We need a mount for the idler at the end of a belt drive, one that lets a fitter tension the belt. Datum is the idler's axis on the flat bed, with x pointing away from the motor. The idler turns on an M5 screw from above. Its flanges are 23 across and run 4.6 above the bed. The bed has M4 threads at x = -3, y = ±15.5, and a 14 mm hole under the axis with room for a thin M5 nut. The flat band is 41 wide, and a post stands at x = 14. The two belt runs together pull up to 360 N toward the motor, 11 above the bed. About 1.5 mm of adjustment each way is enough. Quantity: 800 a year, four to a robot.

Adjustment with two screws means a sliding plate with slots. I cut it by laser from 3 mm S235 steel, 18 x 40 mm. With a 0.8 mm washer on top it reaches 3.8 mm, so it still passes under the idler's flange at 4.6 mm.

The slots give 1.75 mm each way. They sit far enough out that the M4 heads, 7 mm across, clear the flange by about 0.5 mm at the worst setting.

The belt tries to tip the plate: 360 N x 11 mm is about 4 N m. From the screws to the plate's edge is 5.25 mm at the worst setting, so the two M4 screws share about 750 N from tipping. Sliding asks more of them: the slots lie along the pull, so only friction holds the plate, and at a coefficient of 0.15 the 360 N need 2400 N of clamping. Tighten each screw to 2 N m: that gives about 2500 N apiece, and the pair then holds twice the pull.

The axle screws into an M5 thread in the plate, and the thin nut below locks it. Zinc plating keeps rust off.

The part in OpenSCAD (millimetres):

```openscad
// Tension plate.

$fn = 96;
eps = 0.01;

SIDES = [-1, 1];  // left, right
CLEARANCE = 4.5;  // M4
TENSION_X = [-10, 8];
TENSION_W = 40;
TENSION_T = 3;
TENSION_SLOTS = [for (s = SIDES) [-3, s * 15.5]];
SLOT_TRAVEL = 3.5;
CORNER_R = 3;
HOLE_D = 5;

// A rounded rectangle between the given limits.
module patch(x, y, radius) {
    offset(r = radius) offset(delta = -radius)
        translate([x[0], y[0]])
            square([x[1] - x[0], y[1] - y[0]]);
}

// A slot along x, sized by the distance between its end centres.
module slot(travel, d) {
    hull()
        for (s = SIDES)
            translate([s * travel / 2, 0])
                circle(d = d);
}

difference() {
    linear_extrude(TENSION_T)
        difference() {
            patch(TENSION_X, [-TENSION_W / 2, TENSION_W / 2], CORNER_R);
            for (p = TENSION_SLOTS)
                translate(p)
                    slot(SLOT_TRAVEL, CLEARANCE);
        }
    translate([0, 0, -eps])
        cylinder(d = HOLE_D, h = TENSION_T + 2 * eps);
}
```
